- Permanent pivot pin for a small stainless clamp that is opened after every batch. Two per clamp, 40,000 a year.
- It passes through a fork 17 mm wide with a central slot of 8.6 mm. One cheek is drilled 6.1 mm, the other 5.1 mm.
- The moving piece in the slot is 8.1 mm wide with a 6.2 mm hole, and must still swing freely once the pin is fixed.
- The flat round the holes is only 7 mm across at its narrowest.
- Worst load: 2.1 kN across the pin, from the moving piece.
- Washed in detergent, wiped with ethanol, autoclaved at 121 °C. It is handled, so no sharp ends.

The danger is in the fixing: a plain pin hammered over would swell in its hole and pinch the fork shut on the moving piece. The two hole sizes let me step the shank instead. It is 6 mm for 12.8 mm, up to the slot's far wall, then 5 mm through the far cheek. The shoulder rests on that cheek and takes the setting force.

Cold heading from 304 wire forms the head and the tenon. The tail is domed by orbital riveting in the clamp. Head and tail are 7 mm across, the most the flat allows, and 2 mm high with a domed top.

In shear the thin end sees 1.05 kN / 19.6 mm² = 54 MPa. Bending governs: as a simple beam between the middles of the cheeks, the 6 mm shank reaches about 215 MPa, around the yield of soft 304. A round section has reserve beyond first yield, but I want this tested.

The model, in FreeCAD:

```python
"""Rivet. As set: the head stands on z = 0, the tail lies beyond the jaw."""

import math

import FreeCAD as App
import Part
from FreeCAD import Vector

JAW_W = 17
SLOT_W = 8.6
RIVET_D, TENON_D, SHANK_L = 6, 5, (JAW_W + SLOT_W) / 2
HEAD_D, HEAD_H, HEAD_RIM = 7, 2, 0.5  # head and tail alike


def dome(crown, rim):
    """Arc from the crown on the axis, where it runs level, to the rim."""
    r, h = HEAD_D / 2, crown - rim
    x = math.hypot(r, h) / 2
    middle = Vector(x, 0, crown - x * math.tan(math.atan2(h, r) / 2))
    return Part.Arc(Vector(0, 0, crown), middle, Vector(r, 0, rim)).toShape()


head = dome(HEAD_H, HEAD_RIM)
tail = dome(-JAW_W - HEAD_H, -JAW_W - HEAD_RIM)
side = Part.makePolygon([
    Vector(HEAD_D / 2, 0, HEAD_RIM),
    Vector(HEAD_D / 2, 0, 0),
    Vector(RIVET_D / 2, 0, 0),
    Vector(RIVET_D / 2, 0, -SHANK_L),
    Vector(TENON_D / 2, 0, -SHANK_L),
    Vector(TENON_D / 2, 0, -JAW_W),
    Vector(HEAD_D / 2, 0, -JAW_W),
    Vector(HEAD_D / 2, 0, -JAW_W - HEAD_RIM),
])
axis = Part.makeLine(Vector(0, 0, -JAW_W - HEAD_H), Vector(0, 0, HEAD_H))

profile = Part.Face(Part.Wire([head] + side.Edges + [tail, axis]))
rivet = profile.revolve(Vector(0, 0, 0), Vector(0, 0, 1), 360)

result = rivet
Part.show(result)
```
